The encoders of our robot keep their counts from two lithium cells on a small circuit board. The board lives in the cast box at the back of the base, and this lid closes the window and carries the board, so that cells can be changed from outside.

From the window's centre: the opening is 62 mm wide and 72 high, with corners of 8.5 mm radius, in a milled flat face. Four M4 threads sit at ±37 and ±42 mm. The board is 56 x 66 mm, with holes for M3 at ±23.5 and ±28.5 mm, and goes on bought standoffs, 4.2 mm in diameter and 10 mm long, threaded M3 right through. Its solder side needs at least 5 mm of air.

Card dust and splashes must stay out. There is no load beyond handling. 300 a year.

A flat plate does the whole job: S235, 4 mm thick, laser cut and powder coated. At 86 x 96 mm it overlaps the window by 12 mm all round. The M4 clearance holes, 4.5 mm wide, leave 3.75 mm of unbroken face on either side, enough for a bead of sealant.

The thickness comes from the standoffs. They stand in drilled 4.2 mm holes, flush with the outer face, and 4 mm of steel holds them upright. A drilled hole is never smaller than its drill, so there is no press fit: the standoffs are glued in with retaining compound after coating. The holes are plugged while the lid is coated, as the powder would narrow them. Of their 10 mm, 6 mm then stand inside, which gives the solder side its air.

The standoffs' threads are four M3 bores from outside to the board, and the board's screws don't seal them, so left open they would let splashes in. Once the standoffs are glued in, the outer 4 mm of each bore is therefore filled with sealant, which is left to cure before the board goes on. Of the 10 mm of thread, 6 mm stay free for the board's screws.

The board is smaller than the window by 3 mm on every side, so lid and board come out together. Its square corners pass the window's round ones by only 0.7 mm, so the lid is drawn straight out. Corners are rounded to 4 mm for handling and for the coating.

The part in build123d (millimetres):

```python
"""Battery lid."""

import math
from dataclasses import dataclass, field
from build123d import *

PITCH = {3: 0.5, 4: 0.7, 5: 0.8, 6: 1, 8: 1.25, 10: 1.5, 12: 1.75, 16: 2}
CLEARANCE = {3: 3.4, 4: 4.5, 5: 5.5, 6: 6.6, 8: 9, 10: 11, 16: 18}
DRILL_POINT = 140
ALLOWANCE = 5


def sign(side):
    return -1 if side[0] == "-" else 1


def point(side, height, at=(0, 0)):
    u, v = at
    return Vector({"X": (height, u, v), "Y": (u, height, v), "Z": (u, v, height)}[side[-1]])


def on(side, height, at=(0, 0)):
    """A place on a face, with its z pointing to that side."""
    return Plane(point(side, height, at), point(side, 0, (1, 0)), point(side, sign(side))).location


def grid(us, vs):
    return tuple((u, v) for u in us for v in vs)


def around(at, width, height):
    return at[0] - width / 2, at[1] - height / 2, at[0] + width / 2, at[1] + height / 2


@dataclass(frozen=True)
class Flat:
    """A face milled to a level, over a box (u0, v0, u1, v1) that has air all round it."""
    name: str
    side: str
    level: float
    box: tuple
    stock: float = ALLOWANCE


@dataclass(frozen=True)
class Pocket:
    """A pocket, window or slot with round corners."""
    name: str
    side: str
    face: float
    floor: float
    box: tuple
    radius: float


@dataclass(frozen=True)
class Track:
    """A slot along an arc, between two angles."""
    name: str
    side: str
    face: float
    floor: float
    at: tuple
    radius: float
    angles: tuple
    width: float

    def plan(self, wall=0):
        with BuildSketch() as sketch:
            with BuildLine(mode=Mode.PRIVATE):
                middle = CenterArc(self.at, self.radius, self.angles[0], self.angles[1] - self.angles[0])
            SlotArc(middle, self.width + 2 * wall)
        return sketch.sketch


@dataclass(frozen=True)
class Contour:
    """The outside of a sketch, milled from a face down to a floor; stock: the most that stands round it."""
    name: str
    side: str
    face: float
    floor: float
    sketch: object
    stock: float
    cutter: float


@dataclass(frozen=True)
class Bore:
    """A round seat; one with a lead-in chamfer is an H7 fit. opened: the hole that is there before."""
    name: str
    side: str
    face: float
    floor: float
    d: float
    at: tuple = (0, 0)
    opened: float = 0
    lead: float = 0


@dataclass(frozen=True)
class Moat:
    """A round recess about an island that is left standing."""
    name: str
    side: str
    face: float
    floor: float
    d: float
    island: float
    at: tuple = (0, 0)


@dataclass(frozen=True)
class Holes:
    """A pattern of holes of one kind: "drill", "tap", "ream" or "flat" (flat-bottomed). sink: a counterbore's diameter and depth; frame: that of a slanted face."""
    name: str
    side: str
    face: float
    points: tuple
    d: float
    depth: float
    kind: str = "drill"
    through: bool = False
    sink: tuple = (0, 0)
    fine: float = 0
    frame: Location = field(default_factory=Location)

    @property
    def pitch(self):
        return self.fine or PITCH[self.d]

    @property
    def drill(self):
        return round({"tap": lambda: math.ceil(round((self.d - self.pitch) * 10, 6)) / 10, "ream": lambda: round(self.d - 0.2, 1)}.get(self.kind, lambda: self.d)(), 2)

    @property
    def sized(self):
        """How deep the hole has its full size."""
        return self.depth + (0 if not self.through else 2 * self.pitch + 0.2 if self.kind == "tap" else 0.5)

    @property
    def drilled(self):
        return self.sized + (2 * self.pitch if self.kind == "tap" else 0.5 if self.kind == "ream" else 0)

    @property
    def tip(self):
        return self.drilled + (0 if self.kind == "flat" else self.drill / 2 / math.tan(math.radians(DRILL_POINT / 2)))

    @property
    def mouths(self):
        return [self.frame * on(self.side, self.face, at) for at in self.points]

    @property
    def seats(self):
        """Where the screws' heads bear."""
        return [mouth * Pos(0, 0, -self.sink[1]) for mouth in self.mouths]

    @property
    def threads(self):
        ends = self.face, self.face - sign(self.side) * self.depth
        return [{"male": False, "d": self.d, "pitch": self.pitch, "from": list(point(self.side, ends[0], at)), "to": list(point(self.side, ends[1], at))} for at in self.points]


def level(axis, height):
    return {"X": Plane.YZ.offset(height), "Y": Plane.XZ.offset(-height), "Z": Plane.XY.offset(height)}[axis[-1]]


def outline(*corners):
    """A sketch through corners (u, v), or (u, v, radius) where they are rounded."""
    with BuildSketch() as sketch:
        with BuildLine():
            Polyline(*(corner[:2] for corner in corners), close=True)
        make_face()
        for u, v, radius in (corner for corner in corners if len(corner) == 3):
            fillet(sketch.vertices().sort_by_distance((u, v, 0))[0], radius)
    return sketch.sketch


def panel(box, radius=0):
    """A rectangle (u0, v0, u1, v1) with round corners, or a slot if the radius is half its width."""
    width, height = box[2] - box[0], box[3] - box[1]
    with BuildSketch() as sketch:
        with Locations(((box[0] + box[2]) / 2, (box[1] + box[3]) / 2)):
            if not radius:
                Rectangle(width, height)
            elif 2 * radius > min(width, height) - 1e-6:
                SlotOverall(max(width, height), min(width, height), rotation=90 * (height > width))
            else:
                RectangleRounded(width, height, radius)
    return sketch.sketch


def disc(d, at=(0, 0)):
    with BuildSketch() as sketch:
        with Locations(at):
            Circle(d / 2)
    return sketch.sketch


def prism(sketch, axis, start, end, draft=0, mode=Mode.ADD):
    """Extrudes a sketch along an axis; with draft it narrows toward the end."""
    way = point(axis, 1 if end > start else -1)
    faces = [face if face.normal_at().dot(way) > 0 else -face for face in (level(axis, start) * sketch).faces()]
    extrude(faces, abs(end - start), dir=way, taper=draft, mode=mode)


def turned(profile, axis="Z", at=(0, 0), mode=Mode.ADD):
    """Revolves a profile of (diameter, height) or (diameter, height, corner radius) about an axis."""
    centre, way, out = point(axis, 0, at), point(axis, 1), point(axis, 0, (1, 0))
    half = outline(*((corner[0] / 2, *corner[1:]) for corner in profile))
    revolve((Plane(centre, out, out.cross(way)) * half).faces(), Axis(centre, way), mode=mode)


def steps(bore, start, *lands):
    """The profile of a stepped ring or shaft: each land is (diameter, where it ends)."""
    profile, height = [(bore, start)], start
    for d, end in lands:
        profile += [(d, height), (d, end)]
        height = end
    return profile + [(bore, height)]


def machine(*features):
    """Cuts features from the part that is being built."""
    for feature in features:
        side, out = feature.side, sign(feature.side)
        if isinstance(feature, Flat):
            prism(panel(feature.box), side, feature.level, feature.level + out * feature.stock, mode=Mode.SUBTRACT)
        elif isinstance(feature, Pocket):
            prism(panel(feature.box, feature.radius), side, feature.floor, feature.face, mode=Mode.SUBTRACT)
        elif isinstance(feature, Track):
            prism(feature.plan(), side, feature.floor, feature.face, mode=Mode.SUBTRACT)
        elif isinstance(feature, Contour):
            with BuildSketch(mode=Mode.PRIVATE) as waste:
                offset(feature.sketch, feature.stock + 1)
                add(feature.sketch, mode=Mode.SUBTRACT)
            prism(waste.sketch, side, feature.floor, feature.face, mode=Mode.SUBTRACT)
        elif isinstance(feature, Bore):
            mouth = [(feature.d, feature.face - out * feature.lead)] if feature.lead else []
            turned([(0, feature.floor), (feature.d, feature.floor), *mouth, (feature.d + 2 * feature.lead, feature.face), (0, feature.face)], side, feature.at, Mode.SUBTRACT)
        elif isinstance(feature, Moat):
            turned(steps(feature.island, feature.floor, (feature.d, feature.face)), side, feature.at, Mode.SUBTRACT)
        else:
            lands = [(feature.sink[0], -feature.sink[1])] * bool(feature.sink[1]) + [(feature.d, -feature.sized)] + [(feature.drill, -feature.drilled)] * (feature.drilled > feature.sized)
            with BuildPart(mode=Mode.PRIVATE) as hole:
                turned(steps(0, 0, *lands)[:-1] + [(0, -feature.tip)])
            with Locations(*feature.mouths):
                add(hole.part, mode=Mode.SUBTRACT)


BATTERY_LID = (86, 96)
BATTERY_LID_BOLTS = grid((-37, 37), (-42, 42))
PLATE_THICK = 4
BOARD_BOLTS = grid((-23.5, 23.5), (-28.5, 28.5))


def pierced(plan, *openings):
    with BuildSketch() as flat:
        add(plan)
        for opening in openings:
            add(opening, mode=Mode.SUBTRACT)
    return flat.sketch


def discs(d, points):
    return [disc(d, at) for at in points]


def plate(flat, thickness, *cuts):
    with BuildPart() as piece:
        prism(flat, "Z", 0, thickness)
        machine(*cuts)
    return piece.part


STANDOFF_HOLES = Holes("standoffs", "+Z", PLATE_THICK, BOARD_BOLTS, 4.2, PLATE_THICK, through=True)  # the standoffs are glued in, and their bores filled with sealant from outside


def battery_lid_flat():
    return pierced(panel(around((0, 0), *BATTERY_LID), 4), *discs(CLEARANCE[4], BATTERY_LID_BOLTS))


result = plate(battery_lid_flat(), PLATE_THICK, STANDOFF_HOLES)
```
